- Carries the circuit board, twelve cables and cover of a rack patch panel; 20,000 a year.
- Datum: panel face, centre line, lower edge (x, y back, z up).
- Front plate: ledge top at z 1.5, with M3 studs up at x -90, 0, 90, y 14. Its rear face is at y 1.5, with M3 weld studs at x ±95, z 34.5; each has a flange 4.5 mm across and 1 mm high at its foot, and a 9 mm washer under its nut.
- Board: underside at z 9.5, M3 fixings at (-73.6, 34), (24.5, 34), (89.9, 34), (-89.9, 46.4), (-24.5, 46.4), (73.6, 46.4).
- Wires leave sideways above z 18.6, between y 20 and 55. A tool pushes down there with 150 N.
- Cables: pitch 16.35, 6 to 8 mm thick. Six M3 screen clamps at y 93, pitch 32.7, press the screens down for earthing. Each cable is tied at the rear and pulls 50 N.
- Earthed cover: inside width 208.4, roof underside z 39.2, rear wall's inner face y 71.2, lower edge z 22; M3 screws at x ±95, z 25.5.
- One M4 earth point. Depth limit 125.

The cable screens need bare, conductive metal, so the tray is 1.2 mm galvanised steel left uncoated, made in a progressive die. Holes for clinched nuts, standoffs and a stud replace threads in thin sheet.

The floor lies on the plate's ledge. Slots 3.4 mm wide, open at the front, let it slide onto the three studs. Behind the board the sheet steps up to a shelf at z 12. This leaves 10 mm under the cover's rear wall for the cables and room below for screw ends.

The shelf ends in twelve T-fingers. With the pull 4.6 mm above the middle of the sheet, the 5 mm neck sees 50 x 4.6 / 1.2 + 50 / 6 = 200 MPa, under the 250 MPa or so where this strip yields.

The side walls fall to z 15 between y 16 and 59, below the wires. Their ends turn in as tabs for the upper studs and the cover's screws. The rear tabs also stop the cover. A dimple on each wall reaches the cover's side for earth.

The part in FreeCAD (millimetres):

```python
"""Tray."""

import math

import FreeCAD as App
import Part
from FreeCAD import Vector

PORTS, PORT_PITCH = 12, 16.35
PORT_X = [(i - (PORTS - 1) / 2) * PORT_PITCH for i in range(PORTS)]
M3_CLEAR = 3.4
M4 = 4
PLATE_T = 1.5
STUD_XY = [(x, 14) for x in (-90, 0, 90)]
TAB_X = 95
WELD_STUD_Z = 34.5
COVER_W = 210
COVER_D = 72
COVER_TOP = 40
COVER_T = 0.8
COVER_SCREW_Z = 25.5
TRAY_T, TRAY_D = 1.2, 109.3
DIMPLE_D, DIMPLE_H, DIMPLE_Y, DIMPLE_Z = 2, 0.8, 35, 10
TRAY_W, TRAY_FRONT = COVER_W - 2 * (COVER_T + DIMPLE_H), PLATE_T + 2 * TRAY_T
FLOOR_D, WALL_TOP, WALL_FOOT = 55, COVER_TOP - COVER_T, 5
BAY_Y, BAY_Z, BAY_CORNER = (16, 59), 15, 3  # the walls are low where the punch-down tool works
STEP_Y, SHELF_TOP, SHELF_W, SHELF_D, SHELF_CORNER = 59, 12, 200, 99, 4
TAB_Y, TAB_L, TAB_CORNER, FRONT_TAB_H, REAR_TAB_H = COVER_D - COVER_T, 15.5, 2, 12.8, 10
REAR_TAB_TOP = COVER_SCREW_Z + REAR_TAB_H / 2  # a nut driver passes over it to the front tab
WELD_STUD_HOLE = 5.6
NECK_W, TEE_W, TEE_L = 5, 11, 4
CLINCH_D = 4.2
CLAMP_XY = [(x + PORT_PITCH / 2, 93) for x in PORT_X[::2]]
EARTH_XY = (CLAMP_XY[-1][0] - PORT_PITCH, 92)
BLOCK_ROWS = (28.6, 46.4)
BOARD_SCREW_XY = [(PORT_X[i], 34) for i in (1, 7, 11)] + [(PORT_X[i], BLOCK_ROWS[1]) for i in (0, 4, 10)]
PLAY = 0.1

# every bend has an inside radius of one thickness and an outside radius of two
t = TRAY_T
outer, inner = TRAY_W / 2, TRAY_W / 2 - TRAY_T
tab_end, wall_end = TRAY_W / 2 - TAB_L, TAB_Y - 2 * TRAY_T


def rounded_face(corners):
    """A face with right-angled corners, each given as its point and its radius (0 for a sharp one)."""
    edges = []
    for i, (corner, radius) in enumerate(corners):
        before = corners[i - 1][0]
        after, after_radius = corners[(i + 1) % len(corners)]
        back, ahead = (before - corner).normalize(), (after - corner).normalize()
        start, end = corner + back * radius, corner + ahead * radius
        if radius:
            middle = corner + (back + ahead) * (radius * (1 - math.sqrt(0.5)))
            edges.append(Part.Arc(start, middle, end).toShape())
        edges.append(Part.LineSegment(end, after - ahead * after_radius).toShape())
    return Part.Face(Part.Wire(edges))


def bent_tab(y, turn, wall_y, top, height):
    """A tab with its outer face at depth y, bent into the wall as far as wall_y; turn is the wall's way along Y."""
    tab = rounded_face([
        (Vector(tab_end, y, top), 0),
        (Vector(outer, y, top), 2 * t),
        (Vector(outer, wall_y, top), 0),
        (Vector(inner, wall_y, top), 0),
        (Vector(inner, y + turn * t, top), t),
        (Vector(tab_end, y + turn * t, top), 0),
    ]).extrude(Vector(0, 0, -height))
    end_edges = [e for e in tab.Edges if e.BoundBox.XMax < tab_end + PLAY and e.BoundBox.ZLength < PLAY]
    return tab.makeFillet(TAB_CORNER, end_edges)


wall = rounded_face([
    (Vector(inner, TRAY_FRONT, WALL_FOOT), 0),
    (Vector(inner, TRAY_FRONT, WALL_TOP), 0),
    (Vector(inner, BAY_Y[0], WALL_TOP), BAY_CORNER),
    (Vector(inner, BAY_Y[0], BAY_Z), BAY_CORNER),
    (Vector(inner, BAY_Y[1], BAY_Z), BAY_CORNER),
    (Vector(inner, BAY_Y[1], REAR_TAB_TOP), BAY_CORNER),
    (Vector(inner, wall_end, REAR_TAB_TOP), 0),
    (Vector(inner, wall_end, WALL_FOOT), 0),
]).extrude(Vector(TRAY_T, 0, 0))

# the wall turns in, for the plate's stud and the cover's screw
side = wall.multiFuse([
    bent_tab(PLATE_T, 1, BAY_Y[0] - BAY_CORNER, WALL_TOP, FRONT_TAB_H),
    bent_tab(TAB_Y, -1, BAY_Y[1] + BAY_CORNER, REAR_TAB_TOP, REAR_TAB_H),
]).removeSplitter()


def dimple(level):
    """The dimple's cone, with its wide end at x = level."""
    return Part.makeCone(
        DIMPLE_D / 2 + DIMPLE_H,
        DIMPLE_D / 2,
        DIMPLE_H,
        Vector(level, DIMPLE_Y, DIMPLE_Z),
        Vector(1, 0, 0),
    )


side = side.fuse(dimple(outer)).cut(dimple(inner))

channel = rounded_face([
    (Vector(-outer, TRAY_FRONT, WALL_FOOT), 0),
    (Vector(-outer, TRAY_FRONT, PLATE_T), 2 * t),
    (Vector(outer, TRAY_FRONT, PLATE_T), 2 * t),
    (Vector(outer, TRAY_FRONT, WALL_FOOT), 0),
    (Vector(inner, TRAY_FRONT, WALL_FOOT), 0),
    (Vector(inner, TRAY_FRONT, PLATE_T + t), t),
    (Vector(-inner, TRAY_FRONT, PLATE_T + t), t),
    (Vector(-inner, TRAY_FRONT, WALL_FOOT), 0),
]).extrude(Vector(0, FLOOR_D - TRAY_FRONT, 0))

step = rounded_face([
    (Vector(-SHELF_W / 2, FLOOR_D, PLATE_T), 0),
    (Vector(-SHELF_W / 2, STEP_Y + t, PLATE_T), 2 * t),
    (Vector(-SHELF_W / 2, STEP_Y + t, SHELF_TOP - t), t),
    (Vector(-SHELF_W / 2, TAB_Y, SHELF_TOP - t), 0),
    (Vector(-SHELF_W / 2, TAB_Y, SHELF_TOP), 0),
    (Vector(-SHELF_W / 2, STEP_Y, SHELF_TOP), 2 * t),
    (Vector(-SHELF_W / 2, STEP_Y, PLATE_T + t), t),
    (Vector(-SHELF_W / 2, FLOOR_D, PLATE_T + t), 0),
]).extrude(Vector(SHELF_W, 0, 0))

# the shelf ends in a T-finger for each cable's tie
finger = [
    (NECK_W / 2, SHELF_D),
    (NECK_W / 2, TRAY_D - TEE_L),
    (TEE_W / 2, TRAY_D - TEE_L),
    (TEE_W / 2, TRAY_D),
    (-TEE_W / 2, TRAY_D),
    (-TEE_W / 2, TRAY_D - TEE_L),
    (-NECK_W / 2, TRAY_D - TEE_L),
    (-NECK_W / 2, SHELF_D),
]
shelf_z = SHELF_TOP - TRAY_T
comb = rounded_face([
    (Vector(SHELF_W / 2, TAB_Y, shelf_z), 0),
    (Vector(SHELF_W / 2, SHELF_D, shelf_z), SHELF_CORNER),
    *[(Vector(port_x + x, y, shelf_z), TRAY_T) for port_x in reversed(PORT_X) for x, y in finger],
    (Vector(-SHELF_W / 2, SHELF_D, shelf_z), SHELF_CORNER),
    (Vector(-SHELF_W / 2, TAB_Y, shelf_z), 0),
]).extrude(Vector(0, 0, TRAY_T))

other_side = side.mirror(Vector(0, 0, 0), Vector(1, 0, 0))
tray = channel.multiFuse([side, other_side, step, comb]).removeSplitter()

cutters = []
for y, z, d in ((PLATE_T + TRAY_T, WELD_STUD_Z, WELD_STUD_HOLE), (TAB_Y, COVER_SCREW_Z, CLINCH_D)):
    for x in (-TAB_X, TAB_X):
        cutters.append(Part.makeCylinder(d / 2, TRAY_T, Vector(x, y, z), Vector(0, -1, 0)))

for places, d in ((BOARD_SCREW_XY + CLAMP_XY, CLINCH_D), ([EARTH_XY], M4)):
    for x, y in places:
        cutters.append(Part.makeCylinder(d / 2, COVER_TOP, Vector(x, y, 0)))

# slots slide onto the studs in the bottom lip
for stud_x, stud_y in STUD_XY:
    left, right = stud_x - M3_CLEAR / 2, stud_x + M3_CLEAR / 2
    slot_end = Part.Arc(
        Vector(left, stud_y, 0), Vector(stud_x, stud_y + M3_CLEAR / 2, 0), Vector(right, stud_y, 0)
    ).toShape()
    slot_sides = Part.makePolygon(
        [Vector(right, stud_y, 0), Vector(right, 0, 0), Vector(left, 0, 0), Vector(left, stud_y, 0)]
    )
    slot = Part.Face(Part.Wire([slot_end, *slot_sides.Edges]))
    cutters.append(slot.extrude(Vector(0, 0, PLATE_T + TRAY_T)))

for cutter in cutters:
    tray = tray.cut(cutter)

result = tray.removeSplitter()
Part.show(result)
```
